- Job: carries the flux between neighbouring poles of a ring magnet, on the side away from the armature.
- Magnet: 20 mm outside, 6 mm inside, four poles, concentric with this piece and lying flat on it. The gap on its other side works at about 0.45 T.
- Datum: the shaft axis and the flat zinc face that the piece lies on. A boss 5.9 mm across stands on that face and centres it.
- A pin's head, 2.6 mm across, is sunk in the zinc 9.0 mm from the axis. It must be covered, so that it cannot back out.
- Room: 23.4 mm across inside the casting's rim. The armature turns 3.5 mm from the zinc face, and the magnet between them is 1.6 mm thick.
- Indoor toy motor, up to about 60 °C.
- Two motors per car: 160,000 a year.

Zinc carries no flux, so the magnet needs steel behind it. Mild steel DC01 does that and blanks cleanly from strip. The piece is a plain ring, pierced and blanked, then tumbled and zinc plated against rust.

Thickness follows from the flux. One pole covers 71 mm², so 0.45 T makes 32 µWb, and half goes to each neighbour. Through a section 8.5 mm wide and 1.6 mm thick, 16 µWb is 1.2 T. Leakage between the poles raises that to an estimated 1.7 T, still to be tested. At 1.2 mm the same flux would ask for about 2.3 T, more than this steel carries.

The 6 mm bore drops over the boss, and glue holds the plate to the zinc and the magnet to the plate. The outside is 23 mm, wider than the magnet, because the pin's head reaches out to a radius of 10.3 mm and must be shut in. That leaves 0.2 mm to the rim all round.

CAD program (build123d, mm):

```python
"""Magnet plate. Lies between the magnet and the zinc casting, and closes the magnetic circuit behind the magnet.
z runs along the shaft axis from the motor's back: the zinc face is at z = 11.1, and the magnet lies against the face at z = 9.5."""

import math
from build123d import *

DRAFT = 0.5  # degrees, the default of post(); this ring has none
MAGNET_Z = 7.9
MAGNET_T = 1.6
MAGNET_BORE = 6
MAGNET_PLATE_D = 23
MAGNET_PLATE_T = 1.6
WEB_Z = MAGNET_Z + MAGNET_T + MAGNET_PLATE_T


def post(d, z0, z1, x=0, y=0, draft=DRAFT):
    """A round post of that diameter at z0, which narrows by the draft toward z1."""
    plane, h = Plane((x, y, z0), z_dir=(0, 0, z1 - z0)), abs(z1 - z0)
    return Solid.make_cone(d / 2, d / 2 - h * math.tan(math.radians(draft)), h, plane) if draft else Solid.make_cylinder(d / 2, h, plane)


outside = MAGNET_PLATE_D
inside = MAGNET_BORE
z0 = WEB_Z - MAGNET_PLATE_T
z1 = WEB_Z

with BuildPart() as p:
    add(post(outside, z0, z1, draft=0))
    add(post(inside, z0, z1, draft=0), mode=Mode.SUBTRACT)

result = p.part
```
